- Carries torque from a servo's horn to the forearm bar of an arm trainer, through a bearing that takes all other loads.
- Datum: the bar's outer face, z = 0, outward positive, on the joint's axis.
- Bar: 3 mm thick, 12 mm bore. Eight M2.5 screws on a 22 mm circle come up through it into the horn. An M4 screw on the axis holds a pad from below.
- Bearing inner ring: bore 30, from z = 5.5 to 10.5, to be gripped inside 33 mm diameter. An M30 × 0.75 ring nut clamps it from below.
- Horn: 28 mm across, face at z = 12, with a boss 10 mm across and 1 mm high toward the hub. A chosen shim of 0.1 to 0.9 mm goes between.
- Fixed parts leave a 38 mm bore round the top and a plate at z = 13.5.
- Loads: 8.4 Nm torque, 7.2 Nm tilt.
- Needed: 30 a year.

Bearing, bar and horn must share one axis, so this is a turned part. Spigot, thread and bearing seat are cut in one chucking of 6061-T6 bar; the horn's seat follows from the other end.

The spigot is 11.96 mm across and 2.5 mm long, so it stays inside the 3 mm bar. Above it come the M30 × 0.75 thread, a 28.8 mm relief that lets the threading tool run out, and a 30.01 mm seat for a light press. A 33 mm flange at z = 10.5 backs the inner ring without touching the outer one.

The horn's seat is at z = 11.5, which leaves 0.5 mm for the middle shim. A rim bored to 28.04 mm rises to z = 13 and, below its chamfer, centres the horn over 0.7 mm. It stays 0.5 mm clear of the plate. A 16 mm recess clears the boss.

Eight 2.7 mm holes let the screws clamp bar, hub and horn together. Each passes 8,400 / (8 × 11) = 95 N.

CAD program (CadQuery, mm):

```python
"""Elbow hub."""

import math
import cadquery as cq

HORN_D = 28
HORN_FACE = 4
HORN_PCD = 22
HORN_BOLTS = 8
HORN_CLOCK = 22.5
CLEAR = {2.2: 2.5, 2.5: 2.7, 3: 3.4, 4: 4.5}
PLATE_T = 2.5
BAR_T = 3
BEARING_BORE = 30
BEARING_W = 5
INNER_SHOULDER = 33
HOUSING_H = 9
SWING_GAP, SPIGOT_D, SPIGOT_H, FIT, BREAK = 1.5, 12, 2.5, 0.04, 0.4
RING_PITCH, RELIEF_D, RELIEF_W = 0.75, 28.8, 1.5  # the clamp ring is a nut on the hub, M30 x 0.75
SHIM_T = 0.5
UPPER_TOP = -PLATE_T
HOUSING_TOP = UPPER_TOP - BAR_T
FORE_TOP = HOUSING_TOP - HOUSING_H - SWING_GAP
HUB_H, HUB_RIM, HUB_RECESS_D, HUB_RECESS = -HORN_FACE - SHIM_T - FORE_TOP, 1.5, 16, 5
HUB_SEAT = HOUSING_TOP - BEARING_W - FORE_TOP
RELIEF_Z = HUB_SEAT + BREAK - RELIEF_W


def polar(r, angle):
    return r * math.cos(math.radians(angle)), r * math.sin(math.radians(angle))


HORN_HOLES = [polar(HORN_PCD / 2, HORN_CLOCK + k * 360 / HORN_BOLTS) for k in range(HORN_BOLTS)]


def revolved(profile):
    """A turned piece from its half section (r, z)."""
    return cq.Workplane("XZ").polyline(profile).close().revolve(360, (0, 0, 0), (0, 1, 0))


def hub_profile(relief=RELIEF_D):
    """From the spigot: thread, relief, bearing seat, flange, and the rim that centres the servo by its horn."""
    spigot, thread, seat, flange, pilot, recess = (SPIGOT_D - FIT) / 2, BEARING_BORE / 2, BEARING_BORE / 2 + 0.005, INNER_SHOULDER / 2, (HORN_D + FIT) / 2, HUB_RECESS_D / 2
    shoulder, top = HUB_SEAT + BEARING_W, HUB_H + HUB_RIM
    lower = [(0, -SPIGOT_H), (spigot - BREAK, -SPIGOT_H), (spigot, BREAK - SPIGOT_H), (spigot, 0), (thread - RING_PITCH, 0), (thread, RING_PITCH), (thread, RELIEF_Z)]
    groove = [(relief / 2, RELIEF_Z), (relief / 2, RELIEF_Z + RELIEF_W)] if relief else []
    upper = [(seat, RELIEF_Z + RELIEF_W), (seat, shoulder), (flange, shoulder), (flange, top), (pilot + 0.3, top), (pilot, top - 0.3), (pilot, HUB_H)]
    return [*lower, *groove, *upper, (recess, HUB_H), (recess, HUB_H - HUB_RECESS), (0, HUB_H - HUB_RECESS)]


result = (
    revolved(hub_profile())
    .faces(">Z")
    .workplane(origin=(0, 0, 0))
    .hole(4)
    .pushPoints(HORN_HOLES)
    .hole(CLEAR[2.5])
)
```
